Each track pod of our vehicle rocks about its axle. A fixed arm under the axle housing has to anchor the pod's centring rod, and act as the hard stop at 15° either way.

Measure from the axle's centre line, downward. The steel housing's waist is 54 mm in diameter, and both its ends are 84 mm. The rod's eye, 12 mm thick, turns on a shoulder screw with an M8 thread, 80 mm down, against the arm's side. The pod's two stop faces reach from 184 to 208 mm down. At 15° each lies flat against a flank 12 mm from the arm's centre line.

Size it for a blow of 740 N m about the axle. The rod adds about 0.4 kN. Mud and water throughout. Four to a vehicle, 120 a year.

A closed ring couldn't pass the housing's 84 mm ends to reach the 54 mm waist. So the arm is a saddle: a half-round seat of 54.2 mm that is pushed up from below and welded.

It is a flat profile, laser-cut from 12 mm S355, which welds well to a steel housing. The M8 hole is drilled and tapped right through, giving 1.5 diameters of thread.

Stop force at mid-face is 740 N m / 0.196 m = 3.8 kN. The arm tapers from 70 mm wide at the axle to 24 mm at the nose, roughly as the bending falls. The highest stress is about 120 mm down, where it is 39 mm wide: 3.8 kN × 76 mm / 3,040 mm³ = 94 MPa, about a quarter of yield. The last 30 mm run parallel, so that the stop faces land flat on the flanks and not on a corner.

The part in CadQuery (millimetres):

```python
"""Anchor arm. Carries the spring rod; its nose hangs between the pod's stop struts."""

import cadquery as cq

WAIST_D = 54
LIMITER_V = -80
LUG_T = 12
STOP_FACE = (184, 208)
STOP_NOSE = 12


def both_sides(half):
    return [*half, *[(-x, y) for x, y in half[::-1]]]


arm = (
    cq.Workplane("XY")
    .polyline(both_sides([(STOP_NOSE, -STOP_FACE[1]), (STOP_NOSE, 6 - STOP_FACE[0]), (WAIST_D / 2 + 8, 0)]))
    .close()
    .extrude(LUG_T / 2, both=True)
    .edges("|Z and <Y")
    .fillet(4)
    .edges("|Z and >Y")
    .fillet(2)
)

holes = (
    cq.Workplane("XY")
    .circle((WAIST_D + 0.2) / 2)
    .moveTo(0, LIMITER_V)
    .circle(8 / 2)
    .extrude(LUG_T, both=True)
)

result = arm.cut(holes)
```
